When a clock's alarm trips, a thin bronze leaf comes down on this part and closes the circuit that starts the bells. It carries 20 mA at most, at 1.5 V, a few times a day for years, unsealed in a bedroom.

Origin at the fixing screw, on its seat:

- Seat: a flat boss 4.4 mm across, for a 2.2 tapping screw with a 4.2 head.
- A peg 1.3 mm across and 1 tall stands 3.6 mm to the right, to stop it turning.
- The leaf's tail, 3 mm wide, crosses 5.5 mm to the left. It must be met 0.6 mm above the seat; at rest it is at least 1 mm up.
- A turning cam's edge passes 4.7 mm from the line through screw and peg.
- On the other side of that line, 2.4 mm from it, runs the edge of the clock motor's steel stator. Its underside is 0.55 mm above the seat.
- A lead 0.9 mm across is soldered on, clear of the leaf.
- 200,000 a year.

So small a current at so low a voltage needs a clean surface and a small point of contact more than it needs section. I stamp the part from 0.3 mm brass C260 and plate it with silver.

The touching point is a pip embossed in the strip, 0.3 high and 0.8 across its top. With the strip's thickness it meets the leaf at 0.6, and it costs no rivet or second piece. At rest the leaf stands 0.4 or more above it.

The strip is 14 x 4.6 mm with the screw hole in the middle. The left arm puts the pip under the leaf's centreline, and the screw's head stays 1.9 clear of the leaf. The right arm takes the peg in a 1.4 hole and leaves its end free for the lead. Half the width is 2.3, so the cam's edge is 2.4 away. The stator's edge is only 0.1 away in plan, so the strip can't be wider on that side; the stator's underside is 0.25 above the strip's top, which keeps them apart if the play in the holes lets the strip turn a little.

CAD program (OpenSCAD, mm):

```openscad
// Fixed contact.

$fn = 96;

SCREW_HOLE = 2.4;
PEG_HOLE = 1.4;
CONTACT_SIZE = [14, 4.6, 1];
CONTACT_T = 0.3;
// from the screw
CONTACT_PEG = [3.6, 0];
PIP_AT = [-5.5, 0];
PIP_D = 0.8;
PIP_H = 0.3;

length = CONTACT_SIZE[0];
width = CONTACT_SIZE[1];
corner = CONTACT_SIZE[2];

eps = 0.01;

// 45 degree draft: the pip is wider toward its base by its height all round
// The base runs on by eps at the same draft.
module pip() {
    translate([PIP_AT[0], PIP_AT[1], -eps])
        cylinder(h = PIP_H + eps, r1 = PIP_D / 2 + PIP_H + eps, r2 = PIP_D / 2);
}

module contact() {
    difference() {
        union() {
            linear_extrude(CONTACT_T)
                difference() {
                    offset(r = corner) offset(delta = -corner)
                        square([length, width], center = true);
                    circle(d = SCREW_HOLE);
                    translate(CONTACT_PEG) circle(d = PEG_HOLE);
                }
            translate([0, 0, CONTACT_T]) pip();
        }
        pip();
    }
}

contact();
```
